Two drives meet at a robot's elbow, and this piece holds both cases; the datum is the middle of the elbow axis, x along it, z up the arm. The elbow drive, 46 mm across, ends at x = −27 with M3 threads on a 36 mm circle at 45° and 2.5 mm pins at z = ±13; the forearm drive, 36 mm across, hangs with its top at z = −33, M3 threads at (±9.2, ±9.2) and pins at x = ±9. A sleeve bears at y = 18.5 with screws at x = ±4, z = −30, or at y = −18.5 on the other arm, and a cable passes beyond x = 22. The elbow drive gives 6 N m at its peak; forearm and hand weigh 1.1 kg at 170 mm and carry 0.2 kg at 310, in any direction. 120 a year.

The two mounting faces stand square to each other and set the angle between two axes. I mill them from one block of aluminium 6061-T6, since a folded sheet would leave that angle to the bend.

The cheek behind the elbow drive is 7 mm thick. Its screws are countersunk, so the outside stays flat. The floor is 6 mm thick and lies 4 mm below the elbow drive. It ends at x = 16, well clear of the cable.

Sideways weight bends the corner: 10.8 N × 140 mm + 2 N × 280 mm is about 2.1 N m. Across the forearm drive's holes some 28 mm of floor is left, which gives about 12 MPa; the elbow drive's 6 N m twists it with about 21 MPa. Stiffness and room for threads set the thickness, not strength.

The sleeve's M3 threads are in both the front and the rear edge of the floor. One part therefore serves both arms, turned round.

The part in build123d (millimetres):

```python
"""Forearm bracket."""

import math
from build123d import *

CUT = Mode.SUBTRACT
UP = (0, 0, 1)
DOWN = (0, 0, -1)
BACK = (0, 1, 0)
OUT = (1, 0, 0)
BOTH = (1, -1)
PITCH = {2: 0.4, 2.5: 0.45, 3: 0.5, 4: 0.7, 5: 0.8, 8: 1.25}
CLEAR = {2: 2.4, 2.2: 2.5, 2.5: 2.9, 2.9: 3.3, 3: 3.4, 4: 4.5, 5: 5.5, 8: 9}


def along(point, way):
    return Plane(point, z_dir=way).location


def spots(way, *points):
    """Places of screws or holes: the origin is where the head bears, z points out of the work."""
    return [along(p, way) for p in points]


def circle_of(diameter, count=4, start=45):
    return [(diameter / 2 * math.cos(a), diameter / 2 * math.sin(a)) for a in (math.radians(start + 360 * k / count) for k in range(count))]


MODULES = {
    "waist": dict(d=92, length=65, out=82, rise=4, pilot=50, circle=70, count=6, thread=5, dowel=6, front=0, rear=76, case_thread=5, case_dowel=6, watts=60, rated=14, peak=20, grams=1400),
    "shoulder": dict(d=58, length=54, out=44, rise=3, pilot=25, circle=36, count=6, thread=4, dowel=5, front=51, rear=44, case_thread=3, case_dowel=2.5, watts=40, rated=9.5, peak=15, grams=560),
    "arm": dict(d=46, length=54, out=26, rise=3, pilot=10, circle=18, count=4, thread=3, dowel=2.5, front=0, rear=36, case_thread=3, case_dowel=2.5, watts=20, rated=4.5, peak=6, grams=330),
    "small": dict(d=36, length=38, out=22, rise=3, pilot=8, circle=16, count=4, thread=3, dowel=2.5, front=30, rear=26, case_thread=3, case_dowel=2.5, watts=10, rated=2.2, peak=4, grams=140),
    "wrist": dict(d=24, length=29, out=16, rise=3, pilot=5, circle=11, count=4, thread=2, dowel=1.5, front=0, rear=16, case_thread=2, case_dowel=1.5, watts=5, rated=0.6, peak=1, grams=52),
}
ELBOW_GAP, ELBOW_T, FOREARM_FLOOR = 27, 6, 18.5
ELBOW_CHEEK_T, ELBOW_CHEEK = 7, [(FOREARM_FLOOR, -ELBOW_GAP - ELBOW_T), (FOREARM_FLOOR, -ELBOW_GAP), (23.5, -10, 20), (23.5, 23.5, 23)]
CUFF_SCREWS = spots(BACK, *((x, FOREARM_FLOOR + 5, -ELBOW_GAP - ELBOW_T / 2) for x in (-4, 4)))


def moved(place, places):
    return [place * p for p in places]


def symmetric(half):
    """A whole outline from the corners of its +u half."""
    return [*half, *((-c[0], *c[1:]) for c in half[::-1] if c[0])]


def on(axis, u, v, w):
    return Vector({"x": (w, u, v), "y": (u, w, v), "z": (u, v, w)}[axis])


def outline(axis, at, corners):
    """A sketch square to an axis, from corners (u, v) or (u, v, radius)."""
    points, ends = [on(axis, c[0], c[1], at) for c in corners], []
    for k, corner in enumerate(corners):
        here = points[k]
        if len(corner) < 3:
            ends.append((here,))
            continue
        a, b = (points[k - 1] - here).normalized(), (points[(k + 1) % len(points)] - here).normalized()
        half = math.radians(a.get_angle(b)) / 2
        leg, rise = corner[2] / math.tan(half), corner[2] / math.sin(half) - corner[2]
        ends.append((here + a * leg, here + (a + b).normalized() * rise, here + b * leg))
    edges = []
    for end, after in zip(ends, ends[1:] + ends[:1]):
        if len(end) == 3:
            edges.append(Edge.make_three_point_arc(*end))
        if (after[0] - end[-1]).length > 1e-6:
            edges.append(Edge.make_line(end[-1], after[0]))
    return Face(Wire(edges))


def rectangle(u0, u1, v0, v1, *radius):
    return [(u, v, *radius) for u, v in ((u0, v0), (u1, v0), (u1, v1), (u0, v1))]


def prism(axis, low, high, corners):
    return Solid.extrude(outline(axis, low, corners), on(axis, 0, 0, high - low))


def box(x0, x1, y0, y1, z0, z1):
    return prism("z", z0, z1, rectangle(x0, x1, y0, y1))


def rod(d, start, end):
    along = Vector(end) - Vector(start)
    return Solid.make_cylinder(d / 2, along.length, Plane(start, z_dir=along))


def pad(axis, low, high, corners, mode=Mode.ADD):
    """Extrudes a sketch along an axis."""
    extrude(outline(axis, low, corners), amount=abs(high - low), dir=on(axis, 0, 0, math.copysign(1, high - low)), mode=mode)


def turned(profile):
    """A solid of revolution about z from corners (r, z)."""
    return Solid.revolve(outline("y", 0, profile), 360, Axis.Z)


def holes(places, d, depth, above=0):
    add(moved_solid(places, rod(d, (0, 0, above), (0, 0, -depth))), mode=CUT)


def moved_solid(places, solid):
    return [solid.moved(p) for p in places]


def screw_holes(places, d, depth, above=0.5):
    holes(places, CLEAR[d], depth + 0.01, above)


def countersunk(places, d, depth):
    """ISO 10642 seats."""
    r, head = CLEAR[d] / 2, 1.12 * d
    add(moved_solid(places, turned([(0, 0), (head, 0), (r, r - head), (r, -depth), (0, -depth)])), mode=CUT)


def tapped(places, d, grip, depth):
    """Blind threads that begin a grip below the head; the tap drill runs on by three pitches."""
    core, end = (d - PITCH[d]) / 2, grip + depth + 3 * PITCH[d]
    add(moved_solid(places, turned([(0, -grip), (d / 2, -grip), (d / 2, -grip - depth), (core, -grip - depth), (core, -end), (0, -end - 0.6 * core)])), mode=CUT)


def front_screws(kind, grip):
    return spots(UP, *((x, y, grip) for x, y in circle_of(MODULES[kind]["front"]) if x))


def rear_screws(kind, grip):
    m = MODULES[kind]
    pattern = [p for p in circle_of(m["rear"], 6, 0) if abs(p[1]) > 1] if kind == "waist" else circle_of(m["rear"])
    return spots(DOWN, *((x, y, -m["length"] - grip) for x, y in pattern))


def case_dowels(kind, face="rear"):
    """A dowel locates the case on the piece that holds it, and a diamond pin clocks it; x runs along the line between them."""
    m = MODULES[kind]
    if face == "front":
        return spots(UP, *((s * m["front"] / 2, 0, 0) for s in BOTH if m["front"]))
    return spots(DOWN, *((s * round(0.35 * m["rear"]), 0, -m["length"]) for s in BOTH))


def dowel_holes(places, d, grip):
    """Reamed through the piece that goes on over the dowels."""
    holes(places, d, 0, grip)


def on_case(kind, place, grip, face="rear", seats=screw_holes):
    """The dowel and screw holes of the piece that holds a module's case."""
    m = MODULES[kind]
    seats(moved(place, (rear_screws if face == "rear" else front_screws)(kind, grip)), m["case_thread"], grip)
    dowel_holes(moved(place, case_dowels(kind, face)), m["case_dowel"], grip)


SHOULDER, ARM, SMALL, WRIST = (MODULES[k] for k in ("shoulder", "arm", "small", "wrist"))
ELBOW_MODULE_AT = Plane((ARM["length"] / 2, 0, 0), x_dir=DOWN, z_dir=OUT).location
FOREARM_MODULE_AT = Pos(0, 0, -ELBOW_GAP - ELBOW_T - SMALL["length"]) * Rot(180, 0, 0)

face = -ARM["length"] / 2
with BuildPart() as bracket:
    pad("x", face - ELBOW_CHEEK_T, face, symmetric(ELBOW_CHEEK))
    add(box(face, 16, -FOREARM_FLOOR, FOREARM_FLOOR, -ELBOW_GAP - ELBOW_T, -ELBOW_GAP))
    on_case("arm", ELBOW_MODULE_AT, ELBOW_CHEEK_T, seats=countersunk)
    on_case("small", FOREARM_MODULE_AT, ELBOW_T)
    tapped(CUFF_SCREWS + [Rot(0, 0, 180) * s for s in CUFF_SCREWS], 3, 5, 8)

result = bracket.part
```
